- One of a pair of slides that carry a tray in a steriliser's rack.
- Datum: the tray's centre line, and the underside of its rim.
- The tray's rim is 1 mm thick and 268 mm wide overall. Below it the tray's walls stand 121.5 mm from the centre line.
- The slide is fixed to two upright 6 mm rods, whose inner sides are 137 mm from the centre line. The rods stand 502 mm apart along the tray.
- The tray is 525 mm long over its rims. It is drawn right out by hand; from half way the hands carry it, and it must not tip before that.
- Load: 31 N on each slide, from 5 kg of packs and the tray.
- Steam at 134 °C, vacuum, demineralised water.
- 1,800 a year.

The slide has to carry the rim, guide it sideways and hold it down when the tray is drawn out. A channel does all three, folded from 1.2 mm stainless sheet that steam does not attack.

The web is 16 mm high and lies against the rods. The lower flange is 14 mm wide, so it reaches 11 mm under the rim and stops 1.5 mm short of the tray's wall. The upper flange is only 8 mm wide. It still covers the rim by 5 mm, enough to catch it if the tray tips. Between the flanges there are 13.6 mm, so a slightly bent rim still runs. Sideways the tray has about 0.5 mm on each side before the bends in slide and tray start to lift it, and 1.5 mm at most, where its wall meets the lower flange.

Each slide is 520 mm long, 9 mm past the middle of each rod, which leaves room for the welds. With 31 N in the middle of a 502 mm span the bending stress is about 35 MPa, at the edge of the upper flange, because the unequal flanges make the slide bow sideways too. That is still far below the sheet's yield point.

CAD program (OpenSCAD, mm):

```openscad
// Runner. A channel that carries the tray's rim, guides it and keeps it from tipping.
// The origin is on the web's outer face, half way up and half way along; y is up, z runs along the tray.
// The tray's centre line is at x = -137, the underside of its rim at y = -6.8.

$fn = 96;

RUNNER_W = 14;
RUNNER_H = 16;
RUNNER_T = 1.2;
RUNNER_L = 520;
LIP_W = 8;

half = RUNNER_H / 2;
bend_r = RUNNER_T;              // inside radius of the bends
bend_c = bend_r + RUNNER_T;     // bend centre, in from the outer faces

function arc(center, r, from, to, steps = $fn / 4) =
    [for (i = [0:steps])
        let (a = from + (to - from) * i / steps)
        center + r * [cos(a), sin(a)]];

// Bent sheet: wide flange at the bottom, web along x = 0, short lip at the top
module section() {
    bottom = [-bend_c, -half + bend_c];
    top = [-bend_c, half - bend_c];
    polygon(concat(
        [[-RUNNER_W, -half]],
        arc(bottom, bend_r + RUNNER_T, -90, 0),
        arc(top, bend_r + RUNNER_T, 0, 90),
        [[-LIP_W, half], [-LIP_W, half - RUNNER_T]],
        arc(top, bend_r, 90, 0),
        arc(bottom, bend_r, 0, -90),
        [[-RUNNER_W, -half + RUNNER_T]]
    ));
}

translate([0, 0, -RUNNER_L / 2])
    linear_extrude(height = RUNNER_L)
        section();
```
